A portable gramophone hangs from a leather strap on its side wall. This part holds one end of the strap to the wall.

- The strap is 19 mm wide and 5 mm thick, and lies flat on the wall where it passes through.
- The strap widens to a 34 mm head, which begins 7 mm beyond the part's centre and must not pull through.
- Two M4 nuts sit in the wall, 18.5 mm to each side of the strap's centre line. Their screws have 8 mm heads.
- The loaded case weighs 83 N, shared by two of these parts. Allow double for a jerk, so 83 N on each.
- It is visible, is handled often and goes outdoors in dry weather.
- Needed: 20,000 a year.

A bridge over the strap with a foot on each side does the job in one piece. I stamp and bend it from 1.5 mm DC01 steel, then tumble it for smooth edges and nickel-plate it.

The opening is 21 x 5 mm: the strap has 1 mm to spare at each edge and no slack in thickness, while its 34 mm head cannot pass. The strip is 12 mm wide, so its edge stops 1 mm short of the head.

Taken as a simple beam with the jerk load in the middle, the bridge sees 83 x 22.5 / 4 / (12 x 1.5² / 6) = 104 MPa, which the soft sheet bears without yielding. The feet have 4.3 mm holes at 18.5 mm from the centre, and the blank's corners are rounded to 3 mm.

CAD program (CadQuery, mm):

```python
"""Loop."""

import cadquery as cq

LOOP_W, LOOP_H, LOOP_T, SADDLE_FOOT = 21, 5, 1.5, 8
LOOP_HOLES = [(s * (LOOP_W / 2 + SADDLE_FOOT), 0) for s in (-1, 1)]


def saddle(span, height, t, length, width):
    """A sheet of thickness t bent over a span, with a flat foot on each side."""
    inner, outer, end = span / 2, span / 2 + t, length / 2
    top = height + t
    sheet = (
        cq.Workplane("XZ")
        .polyline([
            (-end, 0), (-inner, 0), (-inner, height), (inner, height), (inner, 0), (end, 0),
            (end, t), (outer, t), (outer, top), (-outer, top), (-outer, t), (-end, t),
        ])
        .close()
        .extrude(width / 2, both=True)
    )

    def bends(edge, outside):
        c = edge.Center()
        on_skin = c.z < 0.01 or c.z > top - 0.01
        return abs(c.x) < outer + 0.01 and on_skin == outside

    # inside radius t / 2, outside radius t more
    sheet = sheet.edges("|Y").filter(lambda e: bends(e, False)).fillet(t / 2)
    return sheet.edges("|Y").filter(lambda e: bends(e, True)).fillet(t / 2 + t)


result = (
    saddle(LOOP_W, LOOP_H, LOOP_T, LOOP_W + 2 * SADDLE_FOOT + 12, 12)
    .edges("(<X or >X) and |Z")
    .fillet(3)
    .cut(cq.Workplane("XY").pushPoints(LOOP_HOLES).circle(4.3 / 2).extrude(10))
)
```
